The lift-off hood of a rinse dryer needs its left wall. Positions are rearward and up from the wall's lower front corner; the inner face of the opposite wall is 444.3 mm away.

- Rear edge: 609 back.
- Roof: underside starts at (180, 507) and falls 10° rearward.
- Front face: runs down from there, 10° off upright, to a ledge whose underside goes from (106, 89) to (−9.5, 35).
- Apron under the ledge: 12.7 thick, front at −9.5, from 14 up.
- Fixed pocket wall below: 6.35 thick, front at 0, top at 14; its end reaches 1.5 past this wall's inner face.
- Deck: 9.5 thick, square to the face, underside at (161, 401), 220 deep.
- M5 countersunk screws at (35, 9.5) and (307, 9.5).
- Cable-tie mount at (405, 115), two M3 screws 19 apart.

A pull of 200 N on the door acts forward, 295 up. Acid traces. 150 a year.

A pull of 200 N at 295 mm bends a wall 609 mm long and 6.35 thick with about 0.15 MPa if its whole foot is held. But two screws hold it: tipping about its lower front corner, it lifts on the rear one, 307 back, with 200 × 295 / 307 = 190 N. Each screw also takes half the pull, 100 N forward, so the rear one bears √(190² + 100²) = 215 N. On 5 mm of screw by the 3.5 mm of straight hole under the countersink that is about 12 MPa. Polypropylene yields at about 30, so sheet of that thickness is enough. I choose polypropylene for the acid traces and because roof, ledge, apron and deck can be welded to it.

The outline is routed in one piece, so the 10° face and the 25° ledge are right without measuring at the welding bench. In the inside corner where face and ledge meet, though, a 7 mm cutter would leave a radius of 3.5, which would hold the ledge's edge about 0.45 mm off. So the cutter's path runs 0.5 mm further into that corner, and the ledge's weld bridges the hollow, which is less than 0.5 mm deep. The ledge lies on both walls, so I ask the opposite wall's designer for the same 0.5 mm. The top edge stands 1.5 mm above the roof's underside and enters a groove there.

Grooves 1.5 mm deep in the inner face locate deck and apron. A third, shallow recess at the lower front corner fits over the fixed pocket wall, so that the hood finds its place when it is lowered.

The two M5 holes are countersunk from outside, which leaves a flush wall to wipe. The tie mount's M3 threads go right through the 6.35 mm.

CAD program (CadQuery, mm):

```python
"""Hood left side.

The solid's x runs rearward, y up and z inward from the outer face. The wall's lower front corner lies at x = -3, y = 685.
The functions call the distance rearward y; v counts up the slope of the front face from MOUTH_AT, a point on that face.
"""

import math
import cadquery as cq

WALL = 6.35  # 1/4 in polypropylene
PANEL = 9.5  # 3/8 in polypropylene
SLAB = 12.7  # 1/2 in plate
THICK = 19  # 3/4 in polypropylene
CLEAR = {3: 3.4, 4: 4.5, 5: 5.5, 6: 6.6, 8: 9}  # clearance holes
ROUTED_R = 3.5  # inside corners of routed panels
CORNER_RUN = 0.5  # the cutter runs so much further into the corner under the ledge's rear edge
DADO = 1.5
DADO_R = 2.5
TILT = 10
MOUTH_AT = (0, 125, 898)
UP = cq.Vector(0, math.sin(math.radians(TILT)), math.cos(math.radians(TILT)))
CAP_T = 3
STAND_D = 600
HIGH_Z = 685
FRONT_Y = -CAP_T
REAR_Y = STAND_D + WALL
HOOD_SCREWS = [(y, HIGH_Z + THICK / 2) for y in (32, 304)]
NOSE_Y, APRON_Z, NOSE_Z, LEDGE_SLOPE = -12.5, 699, 727, 25
ROOF_V = 305
DECK_V, DECK_D = 191, 220
DECK_TOP = DECK_V + PANEL
WELD_GAP = 0.1
SIDE_TIE = (402, 800, 0)
TIE_SCREW_PITCH = 19


def side_view(v):
    return MOUTH_AT[1] + v * UP.y, MOUTH_AT[2] + v * UP.z


def level_at(v, y):
    """The height, at depth y, of the plane that stands square to the face at v."""
    return MOUTH_AT[2] + (v - (y - MOUTH_AT[1]) * UP.y) / UP.z


def ledge_at(y, under=0):
    """The height of the ledge's top, or of a plane so far under it, at depth y."""
    slope = math.radians(LEDGE_SLOPE)
    return NOSE_Z + (y - NOSE_Y) * math.tan(slope) - under / math.cos(slope)


def ledge_end(under=0):
    """Where the ledge meets the face."""
    y = MOUTH_AT[1] + (ledge_at(MOUTH_AT[1], under) - MOUTH_AT[2]) / (UP.z / UP.y - math.tan(math.radians(LEDGE_SLOPE)))
    return y, ledge_at(y, under)


def housing(x0, x1, y0, y1, face, plane="XY"):
    """A shallow groove or rebate in the face at that height, for the edge of another panel. Its round ends run on past that edge."""
    more_x, more_y = (DADO_R, WELD_GAP) if x1 - x0 > y1 - y0 else (WELD_GAP, DADO_R)
    return (
        cq.Workplane(plane)
        .workplane(offset=face - DADO)
        .center((x0 + x1) / 2, (y0 + y1) / 2)
        .rect(x1 - x0 + 2 * more_x, y1 - y0 + 2 * more_y)
        .extrude(2 * DADO)
        .edges("|Z")
        .fillet(DADO_R)
    )


under_roof = ROOF_V - WALL + DADO
deck_plane = cq.Plane(origin=(*side_view(0), 0), xDir=(UP.z, -UP.y, 0), normal=(0, 0, 1))

# The cutter at the end of its run into the corner between face and ledge, on the line that halves their angle
corner = ledge_end(WALL)
half_angle = math.radians(90 + TILT + LEDGE_SLOPE) / 2
bearing = math.radians(90 - TILT) + half_angle
from_corner = ROUTED_R / math.sin(half_angle) - CORNER_RUN
corner_relief = (
    cq.Workplane("XY")
    .center(corner[0] + from_corner * math.cos(bearing), corner[1] + from_corner * math.sin(bearing))
    .circle(ROUTED_R)
    .extrude(WALL)
)

part = (
    cq.Workplane("XY")
    .moveTo(FRONT_Y, HIGH_Z)
    .lineTo(REAR_Y, HIGH_Z)
    .lineTo(REAR_Y, level_at(under_roof, REAR_Y))
    .lineTo(*side_view(under_roof))
    .lineTo(*ledge_end(WALL))
    .lineTo(NOSE_Y, ledge_at(NOSE_Y, WALL))
    .lineTo(NOSE_Y, APRON_Z)
    .lineTo(FRONT_Y - ROUTED_R, APRON_Z)
    .tangentArcPoint((ROUTED_R, -ROUTED_R))
    .close()
    .extrude(WALL)
)

part = (
    part.cut(housing(0, DECK_D, DECK_V, DECK_TOP, WALL, deck_plane))
    .cut(housing(NOSE_Y, NOSE_Y + SLAB, APRON_Z, NOSE_Z, WALL))
    .cut(housing(FRONT_Y - ROUTED_R, FRONT_Y + WALL, HIGH_Z, APRON_Z, WALL))  # sets the hood over the pocket's front
    .cut(corner_relief)  # lets the ledge's sharp edge seat
)

# Clearance holes for ISO 10642 heads, sunk from the outside
part = (
    part.copyWorkplane(cq.Workplane("YX"))
    .pushPoints([(z, y) for y, z in HOOD_SCREWS])
    .cskHole(CLEAR[5], 2 * 1.12 * 5, 90)
)

result = (
    part.copyWorkplane(cq.Workplane("XY", origin=(SIDE_TIE[0], SIDE_TIE[1], WALL)))
    .rarray(TIE_SCREW_PITCH, 1, 2, 1)
    .hole(3)
)
```
